Two people carry this grill when it is cold, and at one end they hold a bar behind the post. One arm on each side of the post holds that bar. The arm starts at the bowl's sheet end wall, which is the datum. The post's outer face is 41 mm further out, and the post is 25 mm wide. The arms' centre lines are 75 mm to each side of its middle. A cross rail's lower edge, 4 to 6 mm out from the wall, lies 10 mm above those centre lines and can be welded to. The bar is a 20 mm square tube that meets the arm at a right-angled corner. Half the grill's weight, up to 150 N, hangs on the two arms. They live outdoors, and 4,000 are made a year.

Fingers have to pass between the bar and the post. I make the arm 88.5 mm long to the bar's centre line, which leaves 37.5 mm there.

The section is 20 x 20 x 2 mm S235 tube, the same as the bar, so that a 45 degree mitre joins them with matching outlines and no open end for rain. The other end is sawn square and stands flat on the end wall. Thin sheet alone would flex under the lever of the load, but the arm's top also touches the cross rail's edge, and a weld there carries most of it.

Each arm takes 75 N at 88.5 mm, or 6.6 N m, which bends the tube with about 9 MPa. The tube is therefore chosen for its feel in the hand and for welding, not for strength. Paint goes on after welding.

The model, in OpenSCAD:

```openscad
// Handle arm.

$fn = 96;

WALL = 2;  // of tubes, rails and caps
TUBE_R = 3;  // outside corner of all tubes
BOWL_L = 715;  // over the chimes, and between the posts
RECESS = 16;  // of the end wall behind its chime
HANDLE = 20;
HANDLE_END_X = -440;
ARM_L = -HANDLE_END_X - BOWL_L / 2 + RECESS - HANDLE / 2;

module rounded_rect(width, height, radius) {
    offset(r = radius)
        square([width - 2 * radius, height - 2 * radius], center = true);
}

module tube(width, height, length) {
    rotate([90, 0, 90])
        linear_extrude(height = length)
            difference() {
                rounded_rect(width, height, TUBE_R);
                rounded_rect(width - 2 * WALL, height - 2 * WALL, TUBE_R - WALL);
            }
}

// 45 degree mitre, through the centre line at ARM_L
module mitre() {
    linear_extrude(height = 2 * HANDLE, center = true)
        polygon([
            [ARM_L - HANDLE, -HANDLE],
            [ARM_L + HANDLE, -HANDLE],
            [ARM_L + HANDLE, HANDLE]
        ]);
}

module arm() {
    difference() {
        tube(HANDLE, HANDLE, ARM_L + HANDLE / 2);
        mitre();
    }
}

arm();
```
